On a spraying drone, each arm's 30 mm tube lies in a half-seat of the body, and this part holds it down from above; 4,000 are needed a year, for a place that is damp but covered. Taking the tube's axis as datum and x = 0 midway between the bolts, four M4 bolts pass at x = ±15, y = ±21 mm, the body's rim and a flat 12 mm boss round each bolt lie at z = -1 mm, and a flat plate that the bolts also clamp rests on top at z = 19 mm. The rotor lifts the arm with 80 N at x = 464 mm, and a rubber seal round the tube begins at x = 21 mm.

The lift makes 80 × 0.464 = 37 N m, so the tube pushes up near the outer end with about 1.3 kN, and the outer pair of bolts takes it at some 0.6 kN each.

A solid block would sink and warp in moulding. I use PA6-GF30 as a half shell, 2.4 mm thick round the tube, set in a box of upright walls: 3 mm webs across the tube at the bolts and 2.4 mm walls along both sides. They carry the force straight to four 10 mm bosses and give the plate above an even seat.

The lower face stands at z = -0.7 mm, 0.3 mm clear of the body's four bosses. The bolts therefore grip the tube first; then the halves seat solid and the shell can't be overtightened.

The box is open at the top and the seat at the bottom, so a plain two-part mould makes it. The bolt holes taper from 5 to 4.5 mm for their core pins.

CAD program (CadQuery, mm):

```python
"""Root clamp. Upper half of an arm's split clamp: a half shell in a box of walls"""

from math import radians, tan
import cadquery as cq

M4_CLEAR = 4.5
DRAFT = 1
RIM_Z = -1
CLAMP_RS, CLAMP_Y = (66, 96), 21  # the four bolts' distances from the drone's centre, along the arm, and to each side of the tube's axis
CLAMP_H, CLAMP_WEB, CLAMP_BOSS, CLAMP_L = 19, 3, 10, 37
CLAMP_PITCH = CLAMP_RS[1] - CLAMP_RS[0]
SHEAR_WALL = 2.4
NIP = 0.3  # a split clamp draws in by this much, then seats solid
TUBE_D = 30


def boss(d, z0, z1, draft=DRAFT):
    """A drafted round that is d across at z0 and narrows toward z1."""
    top = d / 2 - abs(z1 - z0) * tan(radians(draft))
    return (
        cq.Workplane("XZ")
        .polyline([(0, z0), (d / 2, z0), (top, z1), (0, z1)])
        .close()
        .revolve(360, (0, 0, 0), (0, 1, 0))
    )


def pad(length, width, z0, z1, draft=DRAFT):
    """A drafted block that has its sizes at z0 and narrows toward z1."""
    less = abs(z1 - z0) * tan(radians(draft))
    return (
        cq.Workplane("XY", origin=(0, 0, z0))
        .rect(length, width)
        .workplane(offset=z1 - z0)
        .rect(length - 2 * less, width - 2 * less)
        .loft(ruled=True)
    )


ALONG_X = cq.Plane(origin=(-CLAMP_L, 0, 0), xDir=(0, 0, -1), normal=(1, 0, 0))

face = RIM_Z + NIP
clamp = (
    cq.Workplane(ALONG_X)
    .circle(TUBE_D / 2 + SHEAR_WALL)
    .extrude(2 * CLAMP_L)
    .intersect(pad(CLAMP_L, 2 * CLAMP_Y, face, CLAMP_H))
    .union(pad(CLAMP_PITCH, 2 * CLAMP_Y, face, face + SHEAR_WALL))
)
for side in (-1, 1):
    web = pad(CLAMP_WEB, 2 * CLAMP_Y, face, CLAMP_H)
    clamp = clamp.union(web.translate((side * CLAMP_PITCH / 2, 0, 0)))
for side in (-1, 1):
    wall = pad(CLAMP_PITCH, SHEAR_WALL, face, CLAMP_H)
    clamp = clamp.union(wall.translate((0, side * CLAMP_Y, 0)))

bolts = [(x * CLAMP_PITCH / 2, y * CLAMP_Y, 0) for x in (-1, 1) for y in (-1, 1)]
for bolt in bolts:
    clamp = clamp.union(boss(CLAMP_BOSS, face, CLAMP_H).translate(bolt))
for bolt in bolts:
    clamp = clamp.cut(boss(M4_CLEAR + 0.5, face, CLAMP_H, 0.75).translate(bolt))

result = clamp.cut(cq.Workplane(ALONG_X).circle(TUBE_D / 2).extrude(2 * CLAMP_L))
```
